We want an air sensor to tell when a turning mandrel is back at its home angle, and the same part should keep the mandrel's spindle from being drawn out of its gearbox.

The spindle is 25 mm in diameter, with an M8 thread in its end. Take that end face as datum. The gearbox's hollow shaft, 25 mm inside and 40 mm outside, turns with it and ends 0.5 mm short of the datum. The sensor points at the axis from above. Its tip is 26.5 mm from the axis and its 3 mm nozzle is centred 4.5 mm beyond the datum. It responds to a gap of 0.5 mm, once a turn. A fixed post stands 32 mm from the axis.

Drawing off a 100 kg reel pulls the spindle with about 300 N. Speed is 15 rpm, under a cover. 150 a year.

One flat plate can do both jobs. Its round body, 36 mm across, overlaps the end of the hollow shaft and stops the spindle after 0.5 mm of play. A pull of 300 N is little for 8 mm of S235.

A single lobe, 14 mm wide, reaches out to a radius of 26 mm. Its tip is an arc about the axis, so the gap to the sensor stays 0.5 mm while the lobe passes. Over the rest of the turn the gap is 8.5 mm, which the sensor cannot mistake. The lobe clears the fixed post by 6 mm.

The 8 mm thickness takes the head of an M8 countersunk screw, and covers the whole nozzle wherever the spindle stands in its play. The nozzle ends 6 mm beyond the datum, so with a 6 mm plate the 0.5 mm of play could bare 0.5 mm of its 3 mm and weaken the signal. At 8 mm the plate still reaches 1.5 mm past the nozzle with the spindle drawn out. With only that central screw, the home angle can be set at assembly. The outline is laser cut, and the hole countersunk.

The part in FreeCAD (millimetres):

```python
"""Home cam. Keeps the spindle from sliding out; its lobe passes the gap sensor once a turn."""

import math

import FreeCAD as App
import Part
from FreeCAD import Vector

CLEAR = {3: 3.4, 4: 4.5, 5: 5.5, 6: 6.6, 8: 9, 10: 11, 12: 13.5, 16: 18}
CAM_T = 8  # covers the sensor's nozzle even with the spindle drawn out by its play
CAM_LOBE = 26


def holes(shape, places, diameter, depth):
    for place in places:
        shape = shape.cut(Part.makeCylinder(diameter / 2, depth, place - Vector(0, 0, depth)))
    return shape


def countersunk(shape, places, thread, depth):
    """Clearance holes for ISO 10642 heads."""
    shape = holes(shape, places, CLEAR[thread], depth)
    height = 1.12 * thread - CLEAR[thread] / 2
    for place in places:
        shape = shape.cut(Part.makeCone(CLEAR[thread] / 2, 1.12 * thread, height, place - Vector(0, 0, height)))
    return shape


radius = 18
half = 14 / 2
y_root = math.sqrt(radius**2 - half**2)
y_tip = math.sqrt(CAM_LOBE**2 - half**2)

profile = Part.Wire([
    Part.Arc(Vector(-half, y_root, 0), Vector(0, -radius, 0), Vector(half, y_root, 0)).toShape(),
    Part.LineSegment(Vector(half, y_root, 0), Vector(half, y_tip, 0)).toShape(),
    Part.Arc(Vector(half, y_tip, 0), Vector(0, CAM_LOBE, 0), Vector(-half, y_tip, 0)).toShape(),
    Part.LineSegment(Vector(-half, y_tip, 0), Vector(-half, y_root, 0)).toShape(),
])
cam = Part.Face(profile).extrude(Vector(0, 0, CAM_T))
cam = countersunk(cam, [Vector(0, 0, CAM_T)], 8, CAM_T)

result = cam
Part.show(result)
```
